A steel door of 14 kg turns on two upright pins, one at its lower edge and one at its upper. This part is the bearing at each pin, and it is the same at both.

- Seat: an 18 mm reamed hole through the door's edge, made up of 1.2 mm sheet and a 3 mm plate behind it. Behind the plate there is free room.
- Pin: steel, 14.8 mm in diameter, standing 14 mm out of the hinge.
- The lower hinge's face is 1.5 mm below the door's edge and carries the door's whole weight, 137 N. The upper hinge leaves 2 mm.
- Side load at each pin: 57 N, since the door's centre lies 309 mm from the axis and the pins 740 mm apart.
- It must run dry and quiet for years, at room temperature to warm, wiped with ethanol.
- It must stay in the door when the door is lifted off.
- Needed: 2,000 a year.

Dry running against steel at low load suits acetal. A mould for 2,000 small rings would stand idle, so they are turned from bar. Drilling and reaming in the same chucking keeps the bore true to the outside.

The body is 18.08 mm, pressed into the 18 mm seat, with a 0.5 mm chamfer to start it. It is 12 mm long although the seat is only 4.2, because the pin offers the length. With the flange the bearing is 13.5 mm long, and the side pressure is 57/(15 x 13.5) = 0.3 MPa.

The flange, 22 mm across and 1.5 mm thick, fills the gap under the door and takes its weight: 137 N on 203 mm² is 0.7 MPa. At the top the same flange leaves 0.5 mm of play. The bore is 15 mm before pressing, 0.2 over the pin.

CAD program (build123d, mm):

```python
"""Door bush."""

from build123d import *

PIN_D = 15
BUSH_D = 18
BUSH_L = 12
BUSH_FLANGE = 1.5
UP = (0, 0, 0)
STAND = (Align.CENTER, Align.CENTER, Align.MIN)


def at(x, y, z, turn=UP):
    return Location((x, y, z), turn)


def along(places, z, turn=UP):
    return [place * at(0, 0, z, turn) for place in places]


def rod(d, z0, z1, places=(Location(),), mode=Mode.ADD):
    with Locations(*along(places, z0)):
        Cylinder(d / 2, z1 - z0, align=STAND, mode=mode)


with BuildPart() as bush:
    rod(BUSH_D + 0.08, 0, BUSH_L)
    chamfer(bush.edges().sort_by(Axis.Z)[-1], 0.5)
    rod(22, -BUSH_FLANGE, 0)
    Hole(PIN_D / 2)

result = bush.part
```
